The steel handles of a pair of pliers need a comfortable, non-slip covering, 40,000 pieces a year. Starting from the covering's front edge, the steel runs straight for 22.7 mm, kinks outward 33.5 degrees on a 16 mm radius, then bows back 60 degrees on a 70 mm radius to a rounded end; it is 9 mm high throughout and 7.5 mm wide, narrowing to 5.5 mm along the bow. The hand squeezes with up to 400 N and also pulls along the handle, bare or gloved and often oily. With the tool closed, the two bare handles measure 60 mm across, and the covered pair may measure 70 mm.

A soft coat that follows the steel gives friction without much bulk. I mould TPE straight onto the primed handle, 1.5 mm thick at the sides, which brings the closed pair to 63 mm across. At 40,000 a year a mould is worth having, and it holds the wall even round the kink and bow.

The coat sticks to the steel, and the two bends also key it against a pull. It closes over the handle's rounded end, so no steel edge meets the palm.

The mould parts in the handle's middle plane, where the section is widest, and the sides lean in 2 degrees from there for release. This leaves a parting line along the grip. The outside corners are rounder than the steel's, for the fingers. The front end is square to the shank, with its outer edge rounded to R1. How well the TPE and its bond last in oil has to be tested.

CAD program (FreeCAD, mm):

```python
"""Grip.

The origin is the pliers' pivot, in the handle's middle plane, with X toward the handle's end and Y outward.
The grip's front edge lies GRIP_START along the shank from SHANK_START.
"""

from math import cos, degrees, radians, sin, tan
import FreeCAD as App
import Part
from FreeCAD import Vector

SHANK_START, SHANK_ANGLE, SHANK_L = (9, 5), 3, 93
KINK_R, KINK = 16, 33.5
BOW_R, BOW = 70, 60
NECK_L = 12
HANDLE_H = 9
SHANK_W, END_W = 7.5, 5.5  # the steel runs on to the end of the grip
STEEL_FULL = (0.85, 0.4)  # fullness of the inner and outer corners; 1 is nearly square
FORGE_DRAFT = 5
GRIP_START, GRIP_WALL, GRIP_LIP_R = 65.5, 1.5, 1
GRIP_FULL, GRIP_DRAFT = (0.55, 0.25), 2


def handle_placement(distance, kink=0, bow=0):
    """X along the handle and Y outward, after that much of the straight shank, kink and bow."""
    angle = radians(SHANK_ANGLE)
    x = SHANK_START[0] + distance * cos(angle)
    y = SHANK_START[1] + distance * sin(angle)
    for radius, turn in ((KINK_R, kink), (-BOW_R, -bow)):
        turned = angle + radians(turn)
        x += radius * (sin(turned) - sin(angle))
        y -= radius * (cos(turned) - cos(angle))
        angle = turned
    return App.Placement(Vector(x, y, 0), App.Rotation(Vector(0, 0, 1), degrees(angle)))


def bar_section(width, height, fullness, draft, half=False):
    """Four corner curves, which lean in from the parting line by the draft; or only the upper half."""
    lean = height / 2 * tan(radians(draft))
    top = height / 2
    side = width / 2

    def corner_poles(side, corner, full, top):
        return [(side, 0), (side + (corner - side) * full, top * full), (corner, top), (corner * full, top)]

    def curve(start, end, top):
        poles = corner_poles(*start, top) + corner_poles(*end, top)[::-1]
        # knots spaced by fullness join the two corners smoothly in the middle
        knots = [0, start[2], start[2] + end[2]]
        spline = Part.BSplineCurve()
        spline.buildFromPolesMultsKnots([Vector(0, y, z) for y, z in poles], [5, 3, 5], knots, False, 4)
        return spline.toShape()

    left = (-side, lean - side, fullness[0])
    right = (side, side - lean, fullness[1])
    upper = curve(right, left, top)
    if half:
        lower = Part.LineSegment(Vector(0, -side, 0), Vector(0, side, 0)).toShape()
    else:
        lower = curve(left, right, -top)
    return Part.Wire([upper, lower])


def handle(start, wall=0, fullness=STEEL_FULL, draft=FORGE_DRAFT):
    """The handle from that distance along the shank to its round end; with a wall, the grip's outside."""
    shank_end = SHANK_L - KINK_R * tan(radians(KINK / 2))

    def section(placement, width, half=False):
        wire = bar_section(width + 2 * wall, HANDLE_H + 2 * wall, fullness, draft, half)
        wire.Placement = placement
        return wire

    place = handle_placement(start)
    along = place.Rotation.multVec(Vector(shank_end - start, 0, 0))
    shank = Part.Face(section(place, SHANK_W)).extrude(along)

    place = handle_placement(shank_end)
    kink_centre = place.multVec(Vector(0, KINK_R, 0))
    kink = Part.Face(section(place, SHANK_W)).revolve(kink_centre, Vector(0, 0, 1), KINK)

    bow = Part.makeLoft(
        [
            section(handle_placement(shank_end, KINK, BOW * i / 4), SHANK_W + (END_W - SHANK_W) * (i / 4) ** 2)
            for i in range(5)
        ],
        True,
        False,
        False,
        8,
    )

    place = handle_placement(shank_end, KINK, BOW)
    outward = place.Rotation.multVec(Vector(0, 1, 0))
    end = Part.Face(section(place, END_W, half=True)).revolve(place.Base, outward, 180)
    return shank.fuse(kink).fuse(bow).fuse(end)


def grip_outside():
    outside = handle(GRIP_START, GRIP_WALL, GRIP_FULL, GRIP_DRAFT)
    front = min(outside.Faces, key=lambda face: face.CenterOfMass.x)
    return outside.makeFillet(GRIP_LIP_R, front.Edges)


result = grip_outside().cut(handle(NECK_L))
Part.show(result)
```
